One leg of a drone's landing gear, leaning 21.5 degrees from upright. Measure down its axis from the underside of the frame plate.

At the top a cast socket, bored 18 mm, has a shoulder at 6 mm and its mouth at 31. An M4 bolt crosses it at 22. At the foot a split nylon tee, also bored 18 mm, takes the leg down to 417 mm, with an M3 bolt across at 398.9. Seen from the top, looking down the leg, the upper bolt is turned 20.9 degrees anticlockwise from the lower one. Brackets bored 18.1 mm slide on from the foot and clamp the leg at 110 mm, and on some legs at 273.

In a 3 g landing the ground pushes up with 184 N at the skid, 430 mm down the axis. Mud, spray and rinsing. 800 of this hand a year.

The lean turns the landing load into bending. At the socket's mouth the moment is 184 x 399 x sin 21.5° = 27 N m. An 18 x 1.5 mm tube in 6061-T6, turned to 17.9 mm there, sees 94 MPa, about a third of yield, which leaves room for a landing that isn't level.

I saw it from drawn tube, 411 mm long, so that it stands on the socket's shoulder and fills the tee. Drawn tube may be slightly over size and would then jam in an 18 mm bore. So the top is turned to 17.9 mm down to 32 mm, just past the mouth, and runs out to full size by 34 mm. A sharp step there would sit where the bending is greatest.

The cross holes are 4.1 and 3.1 mm, close on their bolts, and drilled in a jig that sets the 20.9 degrees between them. The part that the brackets clamp stays undrilled. A 0.5 mm chamfer at the foot lets them slide on.

The model, in build123d:

```python
"""Leg A."""

import math
from build123d import *

ARM_Z = 434
LEAD_IN = 0.5
PLATE_T = 3
PLATE_GAP = 38
DECK_Z = ARM_Z - PLATE_GAP / 2  # top of the lower plate
LEG_D, LEG_WALL, LEG_SPLAY, LEG_RAKE, LEG_TOP_Y = 18, 1.5, 20, 8, 50
SKID_X = 260
SKID_Z = 12
SKID_HOLE_D = 3.1
LEG_TOP_Z = DECK_Z - PLATE_T
LEG_AXIS_L = (LEG_TOP_Z - SKID_Z) / math.cos(math.radians(LEG_SPLAY)) / math.cos(math.radians(LEG_RAKE))
LEG_TILT = math.degrees(math.acos(math.cos(math.radians(LEG_SPLAY)) * math.cos(math.radians(LEG_RAKE))))
LEG_START, LEG_L = 6, 411
SOCKET_L = 31
SOCKET_BOLT_Z = 22
SPIGOT_D, SPIGOT_CHAMFER = 17.9, 0.3  # the leg's top is turned to fit
TEE_LEG_BOLT = 31


def sin(degrees):
    return math.sin(math.radians(degrees))


def cos(degrees):
    return math.cos(math.radians(degrees))


def tan(degrees):
    return math.tan(math.radians(degrees))


def leg_x(z):
    """How far the plane of a pair of legs stands out at height z."""
    return SKID_X - (z - SKID_Z) * tan(LEG_SPLAY)


def leg_plane(side, end):
    """At a leg's top: z runs down the leg, x outward, square to the pair of legs."""
    down = Vector(side * sin(LEG_SPLAY), 0, -cos(LEG_SPLAY)) * cos(LEG_RAKE) + Vector(0, end * sin(LEG_RAKE), 0)
    return Plane((side * leg_x(LEG_TOP_Z), end * LEG_TOP_Y, LEG_TOP_Z), (side * cos(LEG_SPLAY), 0, sin(LEG_SPLAY)), down)


def socket_plane(side, end):
    """The same, with x in the plane in which the leg leans."""
    leg = leg_plane(side, end)
    return Plane(leg.origin, Vector(0, 0, 1) + leg.z_dir * cos(LEG_TILT), leg.z_dir)


SOCKET_CLOCK = leg_plane(1, 1).x_dir.get_signed_angle(socket_plane(1, 1).x_dir, leg_plane(1, 1).z_dir)


def outline(points, plane=Plane.XY):
    with BuildSketch(plane) as sketch:
        with BuildLine():
            Polyline(points, close=True)
        make_face()
    return sketch.sketch


def turned(profile, axis=Axis.Z, mode=Mode.ADD):
    """Revolves points (radius, z) about Z, or (x, radius) about X."""
    return revolve(outline(profile, Plane.XZ), axis, mode=mode)


LEG_HOLES = [(SOCKET_BOLT_Z, 4.1, SOCKET_CLOCK), (LEG_AXIS_L - TEE_LEG_BOLT, SKID_HOLE_D, 0)]  # along, diameter, turned by

with BuildPart() as leg:
    r, spigot, bore, foot = LEG_D / 2, SPIGOT_D / 2, LEG_D / 2 - LEG_WALL, LEG_START + LEG_L
    turned([(bore, LEG_START), (spigot - SPIGOT_CHAMFER, LEG_START), (spigot, LEG_START + SPIGOT_CHAMFER), (spigot, SOCKET_L + 1), (r, SOCKET_L + 3),
            (r, foot - LEAD_IN), (r - LEAD_IN, foot), (bore, foot)])
    for z, d, clock in LEG_HOLES:
        with Locations(Pos(0, 0, z) * Rot(0, 0, clock) * Rot(0, 90, 0)):
            Cylinder(d / 2, 2 * LEG_D, mode=Mode.SUBTRACT)

result = leg.part
```
